The legs of our catamaran come off for transport. Design the stub on the frame that each one slides over; four per boat, 48 a year. Its root is welded to a flat plate, which is the datum. The leg's arm is a horizontal box section, 46 mm wide and 26 mm high inside, and starts 5 mm from the root. A horizontal lock pin of 8 mm passes through the arm at 19.2 mm, at the arm's mid-height. An M6 screw comes up through the arm's floor at 46.2 mm and should pull the two together without play. A boss blocks the inside of the arm from 90 mm onwards. With the boat standing ashore, the hull pushes up on the leg with 250 N at 221 mm from the root. Expect salt water and sand.

At the root the load is 250 N × 221 mm = 55 N m. A 45 × 25 × 2.5 mm box has a modulus of about 2,470 mm³ lying flat, so it sees 22 MPa, which leaves room for shocks beside a weld. The material is 6061-T6, sawn, drilled, and powder coated after welding.

The section leaves 1 mm in the arm in both directions, so coating and sand don't jam it. The clamp screw removes the upright play and holds the rest by friction: a 9 mm hole in the lower wall takes an M6 rivet nut, and the screw draws the stub onto the arm's floor.

It then sits 0.5 mm below the arm's middle, so the pin hole is drilled 0.5 mm above the stub's own axis. That hole is 9 mm for an 8 mm pin, which lets the arm locate the pin. The length of 88 mm gives 83 mm of overlap and stops short of the boss.

The part in build123d (millimetres):

```python
"""Leg spigot."""

import math
from build123d import *

PLATE = 4.76
RIVET_NUT = 9
BOX_W = 30
BOX_WALL = 2
BOX_RADIUS = 3
RAIL_Y = 159
RAIL_OUT = RAIL_Y + BOX_W / 2
PAD_FACE = RAIL_OUT + PLATE
SPIGOT, SPIGOT_LENGTH = (45, 25, 2.5), 88
CLAMP_Y, SPIGOT_DROP = 225, (BOX_W - 2 * BOX_WALL - SPIGOT[1]) / 2  # a screw from below draws the spigot onto the arm's floor
LOCK_PIN_Y = 198
SPIGOT_HOLE = 9
sin, cos, tan = (lambda a, f=f: f(math.radians(a)) for f in (math.sin, math.cos, math.tan))


def drill(places, diameter, depth=None):
    with Locations(*places):
        Hole(diameter / 2, depth)


def box_tube(width, height, length, wall=BOX_WALL, radius=BOX_RADIUS, start=0, end=0):
    """Box section along x from 0; start and end lean the saw cuts, which pass through the axis."""
    with BuildPart() as p:
        with BuildSketch(Plane.YZ.offset(-height)):
            RectangleRounded(width, height, radius)
            RectangleRounded(width - 2 * wall, height - 2 * wall, radius - wall, mode=Mode.SUBTRACT)
        extrude(amount=length + 2 * height)
        split(bisect_by=Plane((0, 0, 0), z_dir=(1, 0, -tan(start))))
        split(bisect_by=Plane((length, 0, 0), z_dir=(-1, 0, tan(end))))
    return p.part


def at(point, z=(0, 0, 1), x=None):
    return Plane(point, x_dir=x or ((0, 1, 0) if abs(z[0]) > 0.9 else (1, 0, 0)), z_dir=z).location


width, height, wall = SPIGOT
with BuildPart() as p:
    add(box_tube(width, height, SPIGOT_LENGTH, wall))
    drill([at((LOCK_PIN_Y - PAD_FACE, 0, SPIGOT_DROP), (0, 1, 0))], SPIGOT_HOLE)
    drill([(CLAMP_Y - PAD_FACE, 0, -height / 2)], RIVET_NUT, 2 * wall)

result = p.part
```
